- Holds a battery pack upright in a boat's float, together with the leads' fuses and plug.
- Datum: middle of four hull bosses, at their tops. The bosses are at x = ±19 (aft positive), y = ±10, for 2.9 mm tapping screws driven from above.
- Pack: 57 x 38 x 134 mm (x, y, z), 590 g, lifted straight up by a loop on its top.
- A hook-and-loop band, 20 x 1.5 mm, goes over the pack.
- Two fuse holders, 13 x 34 x 32 mm, and a plug, 10 x 21 x 5 mm, must be in reach from above.
- A motor lies aft of the pack. From x = 32 aft, stay more than 85 mm above the datum so that it can be lifted out.
- Load: 2.5 times the pack's weight, 15 N.
- Bilge water and drips. 3,000 a year.

The pack is tall and narrow, so it needs support well up its sides, yet must lift out without a tool. A deep box does both: 112 mm high with 2 mm walls, leaving the pack's top 24 mm proud to grip. Injection-moulded ABS forms it in one piece, with 0.6 degrees of draft so that the long core releases.

Fuses and plug sit in three 20 mm deep pockets on the after side, right at the rim. Their underside is 95 mm above the bosses, so the motor passes below them.

Four hollow legs hold the floor 5 mm above the bosses. Screws drop down inside them and clamp 2 mm of plastic at their feet, so no flange is needed outside. Windows in the floor and a slot under each pocket let water run to the bilge.

The band passes through a slotted ear on each side of the rim and over the pack, and holds its 15 N.

The model, in CadQuery:

```python
"""Battery tray. z = 0 is the underside of its floor; the legs are hollow, for the screws at their feet, and two slotted ears keep the band."""

import math
import cadquery as cq

DRAFT = 1.0
PASS_D = 3.3
HEAD_ROOM = 6.2
PACK = (57, 38, 134)
TRAY_Z = 16.5
TRAY_FOOT_Z = 11.5
TRAY_H = 112
TRAY_T = 2
TRAY_DRAFT = 0.6
TRAY_LEGS, LEG_D = [(x, y) for x in (-19, 19) for y in (-10, 10)], 10.4
BAY_DRAINS, POCKET_DRAIN = ((13, 28, 7), (13.5, 18.5, 25)), (5, 24)  # windows at the floor's ends and sides (from, to, width), and a slot under each pocket
FUSE_HOLDER, POCKET_H, BAND_W, BAND_T = (13, 34, 32), 20, 20, 1.5


def lean(height, angle=DRAFT):
    return abs(height) * math.tan(math.radians(angle))


def inset(oblong, by):
    """An oblong is (x0, x1, y0, y1, corner radius)."""
    x0, x1, y0, y1, r = oblong
    return (x0 + by, x1 - by, y0 + by, y1 - by, r - by)


def outline(oblong, z=0):
    x0, x1, y0, y1, r = oblong
    return (
        cq.Workplane("XY", origin=(0, 0, z))
        .moveTo(x0 + r, y0)
        .lineTo(x1 - r, y0)
        .tangentArcPoint((x1, y0 + r), relative=False)
        .lineTo(x1, y1 - r)
        .tangentArcPoint((x1 - r, y1), relative=False)
        .lineTo(x0 + r, y1)
        .tangentArcPoint((x0, y1 - r), relative=False)
        .lineTo(x0, y0 + r)
        .tangentArcPoint((x0 + r, y0), relative=False)
        .close()
        .val()
    )


def taper(oblong, z0, z1, draft=DRAFT):
    """The outline at z0, narrowing toward z1; a negative draft widens it."""
    ends = [outline(oblong, z0), outline(inset(oblong, lean(z1 - z0, draft)), z1)]
    return cq.Workplane(obj=cq.Solid.makeLoft(ends, True))


def post(x, y, d, z0, z1, draft=DRAFT):
    """A round post of diameter d at z0, narrowing toward z1; a negative draft widens it."""
    cone = cq.Solid.makeCone(d / 2, d / 2 - lean(z1 - z0, draft), abs(z1 - z0), cq.Vector(x, y, z0), cq.Vector(0, 0, z1 - z0))
    return cq.Workplane(obj=cone)


PACK_BAY = (-PACK[0] / 2 - 0.3, PACK[0] / 2 + 0.3, -PACK[1] / 2 - 0.3, PACK[1] / 2 + 0.3, 3)
TRAY_EDGE = inset(PACK_BAY, -TRAY_T)
TRAY_RIM = inset(TRAY_EDGE, -lean(TRAY_H, TRAY_DRAFT))
POCKET_Z, POCKET_W, POCKET_PITCH = TRAY_H - POCKET_H, FUSE_HOLDER[0] + 0.2, FUSE_HOLDER[0] + 2
POCKET_X = [TRAY_RIM[1] + POCKET_W / 2 + k * POCKET_PITCH for k in range(3)]  # for the pack's fuse, the motor's fuse and the motor's plug
POCKETS = [(x - POCKET_W / 2, x + POCKET_W / 2, -FUSE_HOLDER[1] / 2 - 0.1, FUSE_HOLDER[1] / 2 + 0.1, 1) for x in POCKET_X]
BAND_Y, EAR_T = TRAY_RIM[3] + 0.2, 2.5
foot = TRAY_FOOT_Z - TRAY_Z

half = POCKETS[0][3] + TRAY_T
tray = (
    taper(TRAY_EDGE, 0, TRAY_H, -TRAY_DRAFT)
    .union(taper((0, POCKETS[-1][1] + TRAY_T, -half, half, 3), POCKET_Z - TRAY_T, TRAY_H, -TRAY_DRAFT))
    .union(taper((-BAND_W / 2 - 4, BAND_W / 2 + 4, -BAND_Y - BAND_T - 3, BAND_Y + BAND_T + 3, 2), TRAY_H, TRAY_H - EAR_T))
)
for x, y in TRAY_LEGS:
    tray = tray.union(post(x, y, LEG_D, foot, 0, -DRAFT))

# The pack's bay and the pockets, which drain through their floors into the bilge, and the hollows of the legs.
tray = tray.cut(taper(PACK_BAY, TRAY_T, TRAY_H, -TRAY_DRAFT))
for pocket in POCKETS:
    tray = tray.cut(taper(pocket, POCKET_Z, TRAY_H, -TRAY_DRAFT))

(x0, x1, across), (y0, y1, along) = BAY_DRAINS
for window in ((x0, x1, -across / 2, across / 2, 1.5), (-along / 2, along / 2, y0, y1, 1.5)):
    drain = taper(window, TRAY_T, 0)
    tray = tray.cut(drain).cut(drain.rotate((0, 0, 0), (0, 0, 1), 180))

width, length = POCKET_DRAIN
for x in POCKET_X:
    tray = tray.cut(taper((x - width / 2, x + width / 2, -length / 2, length / 2, 2), POCKET_Z, POCKET_Z - TRAY_T))

for x, y in TRAY_LEGS:
    tray = tray.cut(post(x, y, HEAD_ROOM + 0.2, foot + TRAY_T, TRAY_T, -DRAFT))
    tray = tray.cut(post(x, y, PASS_D, foot, foot + TRAY_T, -DRAFT))

band_slot = taper((-BAND_W / 2 - 0.6, BAND_W / 2 + 0.6, BAND_Y, BAND_Y + BAND_T + 0.6, 0.4), TRAY_H, TRAY_H - EAR_T, -DRAFT)
tray = tray.cut(band_slot).cut(band_slot.mirror("XZ"))

result = tray
```
